The last intermediate gear of a flat gearbox carries 0.125 N m at 250 rpm, and 0.71 N m when the output jams. It turns on a fixed 2.22 mm pin between a support 0.9 mm above the floor and the cover at 8.7 mm, floating 0.2 mm; a pinion of 14 teeth, module 0.5, shift +0.3, drives it at 12.25 mm centres with teeth from 3.4 to 6.3 mm, and it drives a 22-tooth wheel, module 0.8, shift -0.25, at 13.6 mm centres with teeth from 0.9 to 3.2 mm. Above the driving pinion, on the same axis, a wheel of 9.05 mm tip radius turns between 6.3 and 8.4 mm, and the maker needs 500,000 gears a year.

At 13.6 mm centres and module 0.8, the output wheel's 22 teeth leave 12 for this pinion. A jam loads it with 147 N at its 4.8 mm pitch radius, about 147 / (2.3 × 0.8 × 0.3) = 266 MPa at the root. Hardened sintered steel takes that at less than half its strength.

The gear is pressed in three levels: a pinion 2.8 mm high, a 35-tooth wheel 2.1 mm wide, and a slim hub up to the cover. The pinion is longer than the output wheel is wide, so they mesh over the full 2.3 mm, or 2.1 when this gear floats up.

The hub has to pass the neighbouring wheel, which leaves 12.25 - 9.05 = 3.2 mm from this axis. A hub of 5.6 mm diameter keeps 0.4 mm clear. It also makes the 2.3 mm bore 7.6 mm long, which steadies the gear on its pin.

The part in FreeCAD (millimetres):

```python
"""Fourth gear. It stands on its lowest face, z = 0, which lies 0.9 above the gearbox floor."""

import math
import FreeCAD as App
import Part
from FreeCAD import Vector

CUP_H = 11.3
SHEET = 0.8
NOTCH_DEPTH = 1.8
END_PLAY = 0.2
PRESSURE_ANGLE, BACKLASH = 20, 0.14  # backlash of a mesh, in modules
MESHES = [  # pinion and wheel, from the motor to the output, each as (module, count, shift)
    ((0.4, 15, 0.25), (0.4, 51, -0.25)),
    ((0.8, 13, 0.25), (0.8, 19, -0.25)),
    ((0.5, 16, 0.4), (0.5, 35, -0.4)),
    ((0.5, 14, 0.3), (0.5, 35, -0.3)),
    ((0.8, 12, 0.25), (0.8, 22, -0.25)),
]
PINIONS, WHEELS = zip(*MESHES)
GEAR_BORE = 2.3
HUB_D = 5.6
ROW_GAP, LOW_ROW_TOP, MIDDLE_ROW_W = 0.5, 3.2, 2.1
PINION_4_FOOT = 0.9
CAN_L = 35.5
CAP_H = 2.5
TAG_OUT = 7
MOTOR_L = CAN_L + CAP_H
FACE_Z = TAG_OUT + MOTOR_L
FLOOR_Z = FACE_Z + SHEET
COVER_Z = FACE_Z + CUP_H - NOTCH_DEPTH
ROOM = COVER_Z - FLOOR_Z
HUB_TOP = ROOM - END_PLAY
MIDDLE_ROW_FOOT = LOW_ROW_TOP + ROW_GAP
MIDDLE_ROW_TOP = MIDDLE_ROW_FOOT + MIDDLE_ROW_W


def polar(radius, angle, z=0):
    return Vector(radius * math.cos(math.radians(angle)), radius * math.sin(math.radians(angle)), z)


def spline(points):
    curve = Part.BSplineCurve()
    curve.interpolate(points)
    return curve.toShape()


def toothed(teeth, level=0):
    """An involute gear with round roots and a tooth on +x."""
    module, count, shift = teeth
    pressure, pitch = math.radians(PRESSURE_ANGLE), module * count / 2
    base, tip, root = pitch * math.cos(pressure), pitch + module * (1 + shift), pitch - module * (1.25 - shift)
    thickness = math.pi / 2 + 2 * shift * math.tan(pressure) - BACKLASH / 2
    start = max(base, root + 0.3 * module)

    def half_tooth(radius):
        roll = math.acos(min(base / radius, 1))
        return math.degrees(thickness / count + math.tan(pressure) - pressure - math.tan(roll) + roll)

    radii = [start + (tip - start) * (k / 4) ** 1.5 for k in range(5)]
    rising = [polar(r, -half_tooth(r), level) for r in radii]
    falling = [polar(r, half_tooth(r), level) for r in reversed(radii)]
    next_tooth = polar(start, 360 / count - half_tooth(start), level)
    tooth = [
        spline(rising),
        Part.Arc(rising[-1], polar(tip, 0, level), falling[0]).toShape(),
        spline(falling),
        Part.Arc(falling[-1], polar(root, 180 / count, level), next_tooth).toShape(),
    ]
    edges = [edge.rotated(Vector(0, 0, 0), Vector(0, 0, 1), 360 * k / count) for k in range(count) for edge in tooth]
    return Part.Face(Part.Wire(edges))


step, top = (level - PINION_4_FOOT for level in (MIDDLE_ROW_FOOT, MIDDLE_ROW_TOP))
pinion = toothed(PINIONS[4]).extrude(Vector(0, 0, step))
wheel = toothed(WHEELS[3], step).extrude(Vector(0, 0, top - step))
hub = Part.makeCylinder(HUB_D / 2, HUB_TOP - PINION_4_FOOT)
bore = Part.makeCylinder(GEAR_BORE / 2, HUB_TOP + 2, Vector(0, 0, -1))
gear = pinion.fuse(wheel).fuse(hub).cut(bore).removeSplitter()

result = gear
Part.show(result)
```
